A small water cylinder sticks out of the side of a toy arm's head and rolls its tongs. This part is its barrel.

Measured along the axis from the barrel's mouth:
- Head: the mouth sits at the bottom of a 12.6 mm socket; the head's outer face is at 7.4 mm. In that face, 10.8 mm from the axis, is a pilot for a 2.6 × 8 tapping screw with a 4.9 mm head.
- Piston: 9.8 mm across, 4.6 mm long, with an O-ring of 2 mm cord over a 6.6 mm groove root. It is put in through the mouth and travels 28.4 mm.
- Tube: soft, 4 mm outside, 2.5 mm inside, pushed on by hand near the closed end, on the side away from the screw. A PP collar, 6.8 mm across and 5 mm long, is pushed over the tube's end and squeezes it against the barb.

Pressure is 0.5 MPa at most, and suction on the return. The child should see the water. 50,000 a year.

Seeing the water calls for a clear tinted plastic; PP does that, and it is cheap and moulds well. The barrel is 12.4 mm outside with a 1.2 mm wall, where 0.5 MPa gives about 2 MPa.

The bore is 10 mm, which leaves the O-ring a 1.7 mm gap and a squeeze of 0.3 mm. Over 33 mm a draft of 0.6° would take away more than that, so the bore is parallel, on a polished core, with a lead-in at the mouth. Its depth of 33 mm is the stroke plus the piston.

Pressure pushes the barrel out of the head with 39 N. One lug, 2.6 mm thick, bears on the head's face and takes the screw. It sees about 16 MPa at the barrel's wall. The 7.4 mm in the socket keep the barrel from tilting about the lug.

The nipple stands opposite the lug, right at the bottom of the bore. It is 3 mm thick with a small barb.

The model, in FreeCAD:

```python
"""Roll barrel. From its mouth, which stands in the head as far as the lug that is screwed to it."""

from math import sqrt

import FreeCAD as App
import Part
from FreeCAD import Vector

CLEAR_D = 2.9
SLAVE_BORE = 10
ROLL_DEPTH = 33
BARREL_WALL = 1.2
BARREL_END = 1.4
NIPPLE_D = 3
NIPPLE_BORE = 1.4
NIPPLE_L = 6
ROLL_MOUTH = 11
ROLL_FACE = 18.4
ROLL_LUG = 10.8
ROLL_LUG_T = 2.6

X, Y = Vector(1, 0, 0), Vector(0, 1, 0)


def wire(belt, x):
    """The outline round two circles (y, radius), the lower one first."""
    (y1, r1), (y2, r2) = belt
    ny = (r1 - r2) / (y2 - y1)
    nz = sqrt(1 - ny**2)

    def on(y, r, side):
        return Vector(x, y + r * ny, side * r * nz)

    return Part.Wire([
        Part.Arc(on(y1, r1, 1), Vector(x, y1 - r1, 0), on(y1, r1, -1)).toShape(),
        Part.LineSegment(on(y1, r1, -1), on(y2, r2, -1)).toShape(),
        Part.Arc(on(y2, r2, -1), Vector(x, y2 + r2, 0), on(y2, r2, 1)).toShape(),
        Part.LineSegment(on(y2, r2, 1), on(y1, r1, 1)).toShape(),
    ])


def turned(profile, axis):
    """A profile of (radius, position along the axis), revolved."""
    out = Y if axis == X else X
    points = [axis * h + out * r for r, h in profile]
    return Part.Face(Part.makePolygon(points + points[:1])).revolve(Vector(0, 0, 0), axis, 360)


def bore(start, end, d):
    way = Vector(*end) - Vector(*start)
    return Part.makeCylinder(d / 2, way.Length, Vector(*start), way)


def across(belt, half):
    """A side outline (y, z) run straight through along x."""
    return Part.Face(wire(belt, -half)).extrude(Vector(2 * half, 0, 0))


def nipple_profile(start, way):
    r = NIPPLE_D / 2
    return [(r, start), (r, start + way * (NIPPLE_L - 2.5)), (r + 0.25, start + way * (NIPPLE_L - 2.5)), (r, start + way * NIPPLE_L),
            (0, start + way * NIPPLE_L)]


def barrel_core(bore_d, bottom, mouth):
    """A parallel bore over a polished core, as in a syringe, with a lead-in for the seal."""
    r, way = bore_d / 2, 1 if mouth > bottom else -1
    return turned([(0, bottom), (r, bottom), (r, mouth - way), (r + 0.35, mouth), (0, mouth)], X)


def side_nipple(x, r):
    return turned([(0, r - 0.6), (NIPPLE_D / 2, r - 0.6), *nipple_profile(r, 1)[1:]], Y).translated(Vector(x, 0, 0))


ROLL_PORT, ROLL_SEAT = ROLL_DEPTH - 0.8, ROLL_FACE - ROLL_MOUTH

r, tail = SLAVE_BORE / 2 + BARREL_WALL, ROLL_DEPTH + BARREL_END
barrel = turned([(0, 0), (r - 0.3, 0), (r, 0.5), (r, tail - 0.6), (r - 0.8, tail - 0.2), (1, tail), (0, tail)], X)
lug = across([(-ROLL_LUG, 3.2), (0, r + 0.8)], ROLL_LUG_T / 2).translated(Vector(ROLL_SEAT + ROLL_LUG_T / 2, 0, 0))
barrel = barrel.fuse(side_nipple(ROLL_PORT, r)).fuse(lug).removeSplitter()
barrel = barrel.cut(barrel_core(SLAVE_BORE, ROLL_DEPTH, 0))
barrel = barrel.cut(bore((ROLL_PORT, 0, 0), (ROLL_PORT, 20, 0), NIPPLE_BORE))
barrel = barrel.cut(bore((0, -ROLL_LUG, 0), (tail, -ROLL_LUG, 0), CLEAR_D))

result = barrel.removeSplitter()
Part.show(result)
```
